In a control cabinet, 13 air valves weighing 3.4 kg together must come out as one unit, on a plate that rests on four M5 standoffs, 10 mm high and 228 × 190 mm apart. Each valve has two M5 threads beneath it, 30 apart and level, about these points from the plate's middle: (-62, -70), (-62, 24), (60, -95), (60, -50), (60, -22), (60, 13), (15, 62), (80, 62), (-92, 48), (-92, 78), (-42, 78), (-42, 48) and (-16, 0). The cabinet is 277 × 397 inside, its air may be oily, and 60 plates are needed a year.

The valves are tapped from below, so their screws go in from behind. The plate is loaded on a bench and then held by only four screws from the front. The 10 mm standoffs leave room behind it for the M5 button heads, which are under 3 mm high.

For 3.4 kg spread over the plate, 2 mm sheet is stiff enough, and an M5 × 10 screw still has 8 mm of thread in the valve. I take galvanised DX51D, laser-cut and left as it is: the zinc protects it inside a closed cabinet and saves the painting.

The outline is 244 × 210 mm, which leaves 8 and 10 mm beyond the centres of the standoff holes and passes the cabinet easily. The corners are rounded by 6 mm for the hands. All 30 holes are 5.5 mm, so one size of clearance serves both valves and standoffs.

The model, in FreeCAD:

```python
"""Cabinet plate."""

import FreeCAD as App
import Part
from FreeCAD import Vector

VALVE_SCREWS = 30
CABINET_VALVES_AT = {"filter": (-62, -70), "manifold": (-62, 24), "relay": (60, -95), "dump": (60, -50), "selector": (60, -22), "blocking": (60, 13), "no-load": (15, 62), "load": (80, 62),
                     "guard": (-92, 48), "over": (-92, 78), "under": (-42, 78), "cut-off": (-42, 48), "bleed": (-16, 0)}
STANDOFFS = (228, 190)
VALVE_PLATE_T = 2
CLEAR = {5: 5.5, 6: 6.6, 8: 9, 10: 11, 12: 13.5, 16: 17.5, 20: 22}
BOTH = (-1, 1)


def holes(shape, d, *spots):
    """Holes right through, along z."""
    return shape.cut([Part.makeCylinder(d / 2, 2000, Vector(x, y, -1000)) for x, y in spots])


def grid(width, height):
    return [(sx * width / 2, sy * height / 2) for sx in BOTH for sy in BOTH]


width = STANDOFFS[0] + 16
height = STANDOFFS[1] + 20
screws = STANDOFFS
valves = CABINET_VALVES_AT

plate = Part.makeBox(width, height, VALVE_PLATE_T, Vector(-width / 2, -height / 2, 0))
plate = plate.makeFillet(6, [e for e in plate.Edges if e.BoundBox.ZLength > VALVE_PLATE_T / 2])
plate = holes(plate, CLEAR[5], *grid(*screws), *[(x + s * VALVE_SCREWS / 2, y) for x, y in valves.values() for s in BOTH])

result = plate
Part.show(result)
```
